This is the face of a vacuum gripper that touches the cartons. It must seal on taped cardboard lids that are never quite flat, and a fitter must be able to renew it with the gripper in place.

It goes under an aluminium plate, 200 x 400 mm with 8 mm corners. From the plate's centre, 0.8 mm air holes are spread five across and ten along, at 36 mm pitch both ways. Each must feed a closed cell of its own.

Cartons are 206 mm cubes of 13.6 kg, and one may cover only 20 of the air holes. The vacuum is 50 kPa. The hardest stop, when brakes alone catch the lifting axis, asks 442 N of grip. Cardboard dust is normal. 20 a year, plus spares.

Soft foam, 20 mm thick, gives way to tape and bulges. It is self-adhesive, so a worn pad peels off downward and a new one is pressed on. A laser cuts outline and openings in one go, without a die to buy for 20 pads.

The grip sets the size of the openings. At 26 mm each has 531 mm², so 20 of them hold 20 x 531 x 0.05 = 531 N, 1.2 times the worst stop. Openings of 23 mm would hold 415 N and lose the carton.

At 36 mm pitch, 10 mm of foam stay between neighbouring openings to seal them from each other. The rim is 15 mm wide along the sides and 25 mm at the ends.

The part in build123d (millimetres):

```python
"""Foam pad."""

from build123d import *

PAD_W = 200
PAD_L = 400
FOAM_T = 20
SUCTION_PITCH = 36
SUCTION_GRID = (5, 10)
FOAM_HOLE = 26
PAD_CORNER = 8
SUCTION_X = [SUCTION_PITCH * (i - (SUCTION_GRID[0] - 1) / 2) for i in range(SUCTION_GRID[0])]
SUCTION_HOLES = [(x, SUCTION_PITCH * (j - (SUCTION_GRID[1] - 1) / 2)) for x in SUCTION_X for j in range(SUCTION_GRID[1])]


def pad_sketch(holes, d):
    with BuildSketch(mode=Mode.PRIVATE) as pad:
        RectangleRounded(PAD_W, PAD_L, PAD_CORNER)
        with Locations(*holes):
            Circle(d / 2, mode=Mode.SUBTRACT)
    return pad.sketch


with BuildPart() as foam:
    extrude(pad_sketch(SUCTION_HOLES, FOAM_HOLE), amount=FOAM_T)

result = foam.part
```
